A fan's motor and sweep gears need a rear housing that keeps fingers off live windings and lets cooling air through. Measure from the motor's axis and back from the joint with the front cover, with sides as seen from the front. At the joint the front cover is 118 mm across, with a spigot 115 mm across and 2.5 mm long. The parts inside reach 53 mm from the axis. On the axis, 101 mm back, the gear case offers a boss for a 3.5 mm tapping screw. From below come a swivel socket and a link anchor, which sweep within 24 mm of a vertical axis 28 mm back. A 5 mm harness hangs in 28 mm to the left, up to 88 mm back. On top, 18.4 mm to the right and 65 mm back, an 11 mm knob shank moves up and down. It takes household knocks only. We build 200,000 fans a year.

The housing is a cup, 118 mm across at the joint and 104 mm deep, with 2.5 mm walls. It slides on from behind over the finished drive, so everything that enters from below needs an opening that starts at the joint. That opening is 62 mm wide at the joint and 58 mm long, which leaves at least 5 mm beside and behind the swinging parts. A narrow slot, 9 to 10 mm wide, runs on to 91 mm for the harness, so the main opening needn't be that long. The slot too starts at the joint, and makes the mouth there 2.5 mm wider on the left, 64.5 mm in all.

A rebate of 115.3 mm centres the cup on the front cover's spigot. One screw through the middle of the back then holds it, since the gear case's boss stands on the axis. Without a key, only friction keeps the cup from turning about that screw: a twist, or the tightening of the screw, can bring the knob hole's edge against the knob's shank, which has only about half a millimetre of room. So 6 mm of the rebate's width is left uncut at the top as a key. The front cover's designer is asked for a notch 6.2 mm wide there, right through the spigot, which gives the key 0.1 mm of play on each side. Eighteen radial slots, 4 mm wide, let air through the back.

PP in a V0 grade suits a cover round live windings. It is injection moulded with the joint as the parting line; the walls taper toward the back. The core also forms the opening, and one side pin makes the 12 mm hole for the knob.

The model, in FreeCAD:

```python
"""Rear cover. z runs forward along the motor's axis, with the joint at z = -82 and the back at z = -186; y is up, and x to the right as seen from the front."""

from math import radians, tan

import FreeCAD as App
import Part
from FreeCAD import Vector

WALL = 2.5
CLEAR = {2.2: 2.4, 2.9: 3.2, 3.5: 3.9, 4: 4.5}
SHAFT_D = 8
HARNESS_EAR, HARNESS_SLOT_X = (-35, 60), -28
WORM_MODULE = 0.6
WHEEL_TEETH = 50
GEARS_Y = 37
WHEEL_X = SHAFT_D / 2 - WORM_MODULE + WORM_MODULE * WHEEL_TEETH / 2
RIM_Y = -110
HOUSING_R, JOINT_Z, HOUSING_END, OPENING_W, OPENING_END = 59, -82, -186, 62, -140
REAR_VENTS = 18
DRAFT = 0.65


def rectangle(x, y, z, length, width):
    """A rectangular wire, centred on (x, y) at height z."""
    dx, dy = length / 2, width / 2
    return Part.makePolygon([
        Vector(x - dx, y - dy, z),
        Vector(x + dx, y - dy, z),
        Vector(x + dx, y + dy, z),
        Vector(x - dx, y + dy, z),
        Vector(x - dx, y - dy, z),
    ])


def rib(x, y, length, width, z0, z1, draft=DRAFT):
    """A rib or pocket, length x width at z0, that narrows by its draft toward z1."""
    less = 2 * abs(z1 - z0) * tan(radians(draft))
    start = rectangle(x, y, z0, length, width)
    end = rectangle(x, y, z1, length - less, width - less)
    return Part.makeLoft([start, end], True, True)


CASE_BOSS_END = RIM_Y - HOUSING_END - 3
KNOB_HOLE = 12
KNOB_AT = (WHEEL_X, 0, RIM_Y - GEARS_Y)


def housing(inset):
    """The rear cover's outer form, shrunk by inset."""
    end = HOUSING_END + inset
    body = Part.makeCone(HOUSING_R - 3 - inset, HOUSING_R - inset, JOINT_Z - end, Vector(0, 0, end))
    back_edges = [e for e in body.Edges if e.CenterOfMass.z < end + 1]
    return body.makeFillet(22 - inset, back_edges)


def neck_opening():
    """Where neck and link pass through the rear cover; the harness has a slot that reaches behind them."""
    opening = rib(0, -HOUSING_R, OPENING_W, 34, JOINT_Z, OPENING_END, draft=2)
    slot = rib(HARNESS_SLOT_X, -HOUSING_R, 11, 40, JOINT_Z, RIM_Y - HARNESS_EAR[1] - 3)
    return opening.fuse(slot)


recess_r, recess_depth = HOUSING_R - 2.7 / 2, 2.8
recess = Part.makeCone(
    recess_r - recess_depth * tan(radians(2)),
    recess_r,
    recess_depth,
    Vector(0, 0, JOINT_Z - recess_depth),
)

# left uncut at the top: a key that stops the cover turning, in a notch 6.2 wide in the front cover's spigot
KEY_W = 6
recess = recess.cut(rib(0, HOUSING_R, KEY_W, 10, JOINT_Z - 3, JOINT_Z + 1))

vent_z, vent_depth = HOUSING_END - 1, 5
vent_core = (20 - 2 * 1.5, 4 - 2 * 1.5)
vent = Part.makeLoft(
    [
        rectangle(24, 0, vent_z, *vent_core).makeOffset2D(1.5),
        rectangle(24, 0, vent_z + vent_depth, *vent_core).makeOffset2D(1.5 - vent_depth * tan(radians(DRAFT))),
    ],
    True,
    True,
)
vents = Part.makeCompound([
    vent.rotated(Vector(0, 0, 0), Vector(0, 0, 1), i * 360 / REAR_VENTS) for i in range(REAR_VENTS)
])

boss_height = RIM_Y - CASE_BOSS_END - HOUSING_END - WALL
boss = Part.makeCone(
    9 / 2,
    9 / 2 - boss_height * tan(radians(DRAFT)),
    boss_height,
    Vector(0, 0, HOUSING_END + WALL),
)
screw_hole = Part.makeCylinder(CLEAR[3.5] / 2, 5, Vector(0, 0, HOUSING_END))

# for the sweep knob
knob_hole = Part.makeCylinder(
    KNOB_HOLE / 2, HOUSING_R - 40, Vector(KNOB_AT[0], 40, KNOB_AT[2]), Vector(0, 1, 0)
)

cover = (
    housing(0)
    .cut(housing(WALL))
    .cut(recess)
    .cut(neck_opening())
    .cut(vents)
    .fuse(boss)
    .cut(screw_hole)
    .cut(knob_hole)
    .removeSplitter()
)

result = cover
Part.show(result)
```
